The front of a blasting robot's head closes with a removable 4 mm nose plate, and two of these pieces behind it let the plate be fixed from the sides, where no screw head faces the work. The head's side plates are 6 mm thick with inner faces 88 mm apart, and each has holes for sunk M5 × 16 screws, centred 8 mm behind the nose plate. Gears turn inside the head from 46 mm behind the plate; the only load is clamping and stray grit, and 40 pieces are needed a year.

Each bar spans the head from side to side and takes a screw in either end. It is sawn from 16 mm square S235 bar, which welds to the back of the nose plate. Half of 16 mm puts its centre 8 mm behind the plate, exactly on the side plates' holes, so no face needs milling. It also stays 30 mm clear of the gears.

The length is 87.5 mm, with up to 0.3 mm under allowed and nothing over. The bars slide in between the sides with the plate, and at 88 mm, the full distance between the sides, they would have no play for the saw, the paint or the pull of the head's welds. The screws then close the 0.5 to 0.8 mm that is left and pull the side plates against solid ends, which bend them inward no further.

Both ends are tapped M5, 14 mm deep. A 16 mm sunk screw through a 6 mm plate reaches 10 mm into the bar, two diameters of thread, and cannot bottom.

The part in CadQuery (millimetres):

```python
"""Nose bar."""

import cadquery as cq

PITCH = {3: 0.5, 4: 0.7, 5: 0.8, 6: 1, 8: 1.25, 10: 1.5, 12: 1.75, 16: 1.5, 18: 1, 20: 1.5, 24: 1.5}  # fine pitches from M16 on
ARM_BAR = 16
HEAD_W = 50
HEAD_PLATE_T = 6
HEAD_IN = HEAD_W - HEAD_PLATE_T
BAR_PLAY = 0.5  # the bar slides in between the head's sides; its length may be 0.3 under, and nothing over


def tapped(plane, size, depth):
    """Blind tapped holes, drilled three pitches deeper."""
    drill = round(size - PITCH[size], 1)
    return plane.cboreHole(drill, size, depth, depth + 3 * PITCH[size])


half = (2 * HEAD_IN - BAR_PLAY) / 2

bar = cq.Workplane("XY").box(ARM_BAR, ARM_BAR, 2 * half)
for end in (">Z", "<Z"):
    bar = tapped(bar.faces(end).workplane(origin=(0, 0, 0)), 5, 14)

result = bar
```
